Our robot backs onto a dock to charge. I need the contact that the dock's pin touches, two per robot and 80 a year.

The pin is sprung, 6 mm across, and pushes with 50 N. It carries up to 20 A at 29.2 V. The robot may stop up to 8 mm off line in any direction. The contact sits on the outside of a 6 mm plastic block, in a 6.6 mm hole; the neighbouring contact's centre is 80 mm away. Behind the block the lead arrives with an M6 ring terminal, 1.7 mm thick. Nothing in the current's path may depend on the plastic staying tight, because plastic creeps. The face is wiped at every docking and must stay bright in indoor air.

An 8 mm error plus half a 6 mm pin needs a flat face of at least 11 mm radius. I give the head 28 mm across and 3 mm thick; after the 1 mm chamfer the flat has a 13 mm radius. The neighbour's head is still 52 mm away.

Head and M6 stud are one piece, turned from C360 brass, so there is no joint between face and stud. The thinnest place is the thread's run-out, 4.2 mm across: 20 A over 13.9 mm² is 1.4 A/mm², which stays cool.

The stud is 21 mm long. Block, washer, nut, terminal and second nut take 6 + 1.6 + 5.2 + 1.7 + 5.2 = 19.7 mm. The terminal is thus squeezed between two nuts, and creep in the block can't loosen it. Nickel plating, 5 µm, keeps the face from tarnishing.

CAD program (FreeCAD, mm):

```python
"""Charging contact."""

import FreeCAD as App
import Part
from FreeCAD import Vector

CONTACT_D = 28
CONTACT_T = 3
CONTACT_STUD = 21


def turned(*points):
    """Half a section about z, from (radius, z) points."""
    corners = [Vector(r, 0, z) for r, z in points]
    return Part.Face(Part.makePolygon(corners + corners[:1]))


RELIEF_L, RELIEF = 2, 0.9  # run-out of a turned thread: length, depth


def stud(m, length):
    """A turned thread on z = 0, with its run-out and chamfer."""
    r = m / 2
    half = turned(
        (0, 0),
        (r - RELIEF, 0),
        (r - RELIEF, RELIEF_L),
        (r, RELIEF_L),
        (r, length - RELIEF),
        (r - RELIEF, length),
        (0, length),
    )
    return half.revolve(Vector(0, 0, 0), Vector(0, 0, 1), 360)


contact = Part.makeCylinder(CONTACT_D / 2, CONTACT_T)
rim = [e for e in contact.Edges if e.CenterOfMass.z > CONTACT_T - 0.01]
contact = contact.makeChamfer(1, rim)
contact = contact.fuse(stud(6, CONTACT_STUD).rotated(Vector(0, 0, 0), Vector(1, 0, 0), 180))

result = contact.removeSplitter()
Part.show(result)
```
